Each track of a mower runs on three wheels, and each wheel turns on a fixed axle between the two legs of a steel channel. Design that axle. All positions are from the wheel's middle plane.

- The legs' inner faces are at ±49 mm. The legs are 4 mm thick and have 10.5 mm holes; at the front wheel these are slots, 10.5 mm wide, along which the axle is moved to tension the track.
- A plate of 2 or 4 mm is clamped outside each leg.
- Two ball bearings, with 15 mm bore and inner rings of 21.4 mm outside diameter, sit at 8 to 19 mm on either side.
- A loose sleeve, 15.1 mm in bore, fills the space from each inner ring to the leg.
- The clamping force must run through sleeves and inner rings.
- Worst load: 2,200 N across the axle, shared by both bearings.
- Mud and water outside the sleeves.
- 1,800 a year.

Clamping decides the length. The axle is 97 mm long in a 98 mm gap, so the end screws pull the legs onto the sleeves and not onto the axle's ends. The force then runs through the inner rings into a collar in the middle, 16 mm wide to set the bearings' distance. The collar is 19 mm in diameter, so it bears on the inner rings only.

It is turned from free-cutting bar and tapped M10 from both ends. The threads are 24 mm deep, which is ample for a 25 mm screw through leg and plate. The journals are 14.99 mm, and beyond them the shaft drops to 14.9 so that bearings slide on easily.

With 1,100 N at each bearing, 35.5 mm from the leg, the bending moment is 39 N m. On the 15 mm section that gives 118 N/mm², which this steel bears.

The end screws stretch the axle as well. Tightened to 35 N m, each pulls with about 20 kN. Beside the tapped hole 96 mm² of steel are left, so the pull makes 209 N/mm² there, and the bending moment of 27 N m adds 104. Cold-drawn free-cutting bar yields at about 375 N/mm², so it bears these 313. At the 48 N m usual for M10 screws of grade 8.8 the sum would be 390, so the screws are tightened to 35 N m and no more.

The model, in CadQuery:

```python
"""Axle."""

import math
import cadquery as cq

SIDES = (1, -1)  # the axle's two ends, along z

PLATE = 4
PRESS = 0.01
BEARINGS = {"6001": (12, 28, 8, 17.1), "6004": (20, 42, 12, 27), "6202": (15, 35, 11, 21.4), "2202": (15, 35, 14, 21.4)}  # bore, outside, width, inner ring
AXLE_COLLAR, AXLE_TAP, TAP_RUN_OUT = 16, 24, 4
BEAM_W = 106
BEAM_IN = BEAM_W / 2 - PLATE
PLAY = 0.5


def turned(*profile):
    """A piece turned about z, from the corners (diameter, z) of its half section."""
    return cq.Workplane("XZ").polyline([(d / 2, z) for d, z in profile]).close().revolve(360, (0, 0), (0, 1))


SEAT_END = AXLE_COLLAR / 2 + BEARINGS["6202"][2]
AXLE_END = BEAM_IN - PLAY
AXLE_HALF = [(13.9, AXLE_END), (14.9, AXLE_END - 0.5), (14.9, SEAT_END + 1), (15 - PRESS, SEAT_END), (15 - PRESS, AXLE_COLLAR / 2), (19, AXLE_COLLAR / 2)]


def tapped_end(d, z, depth, run_out=TAP_RUN_OUT):
    """A blind tapped hole on the axis from the face at z, with the drilling beyond its thread."""
    way, core = math.copysign(1, depth), d - {6: 1, 8: 1.2, 10: 1.5}[d]
    return turned((0, z), (d, z), (d, z + depth), (core, z + depth), (core, z + depth + run_out * way), (0, z + depth + (run_out + 0.3 * core) * way))


axle = turned((0, AXLE_END), *AXLE_HALF, *[(d, -z) for d, z in AXLE_HALF[::-1]], (0, -AXLE_END))
for end in SIDES:
    axle = axle.cut(tapped_end(10, end * AXLE_END, -end * AXLE_TAP))

result = axle
```
